Two identical cross members close the rear of a tracked mower's frame. They carry the control box, and the rearmost also takes the tail bumper.

Datum: the machine's mid-plane and the frame's flat top.
- It is welded between two upright plates whose facing sides stand at 354.0 mm left and right. The plates reach at least 65 mm below the frame top.
- Its top is level with the frame top.
- Two round threaded bosses, 15.875 mm in diameter and 20 mm long, are welded in from above, 212 mm each side of the mid-plane and 5 mm behind the member's centreline. The box is bolted to them.
- Worst load: the machine drops back on its tail. Two arms welded to the rear face, 240 mm each side of the mid-plane, each bring 2,200 N upward, acting 129.5 mm behind the centreline.
- Outdoors, wet. 600 a year.

The tail load twists the member as well as bending it, so I want a closed section. A rectangular tube in S235, 57.15 high, 38.1 wide and 3.2 thick, does both jobs and only needs sawing to 707.9 mm and drilling.

Bending: 2,200 N × 114 mm from arm to plate is 251 N m. On a section modulus of 8,180 mm³, with the tube's rounded corners, that gives 31 MPa. Twist: 2,200 N × 129.5 mm is 285 N m, or 24 MPa of shear round the wall. Both are far below the 235 MPa yield, which leaves room for shock. An open channel would have little stiffness against the twist.

The tube stands on its narrow side, so its greater depth resists the vertical load. It still stays within the plates' 65 mm and leaves a ledge below for the weld.

Two 16 mm holes go through the top wall only. They locate the bosses with 0.125 mm of play on diameter and leave the lower wall whole.

The part in CadQuery (millimetres):

```python
"""Rear member. The origin is at the tube's centre, on the mid-plane and 28.575 mm below the frame top; +y points to the rear."""

import cadquery as cq

T10 = 9.53
RAIL, FRAME_WALL = 57.15, 3.2
REAR_MEMBER = 38.1
WELD_BOSS_HOLE = 16
DRIVE_X = 415
REDUCER_HALF = 51.5
INNER_PLATE_X = DRIVE_X - REDUCER_HALF - T10
BOX_BOLT_X, BOX_BOLT_OFF = 212, 5


def rounded_bar(w, h, r):
    return cq.Workplane("YZ").rect(w, h).extrude(INNER_PLATE_X, both=True).edges("|X").fillet(r)


def box_section(w, h, wall):
    outer = rounded_bar(w, h, 1.5 * wall)
    return outer.cut(rounded_bar(w - 2 * wall, h - 2 * wall, 0.5 * wall))


bores = (
    cq.Workplane("XY")
    .pushPoints([(x, BOX_BOLT_OFF) for x in (-BOX_BOLT_X, BOX_BOLT_X)])
    .circle(WELD_BOSS_HOLE / 2)
    .extrude(RAIL)
)

member = box_section(REAR_MEMBER, RAIL, FRAME_WALL).cut(bores)

result = member
```
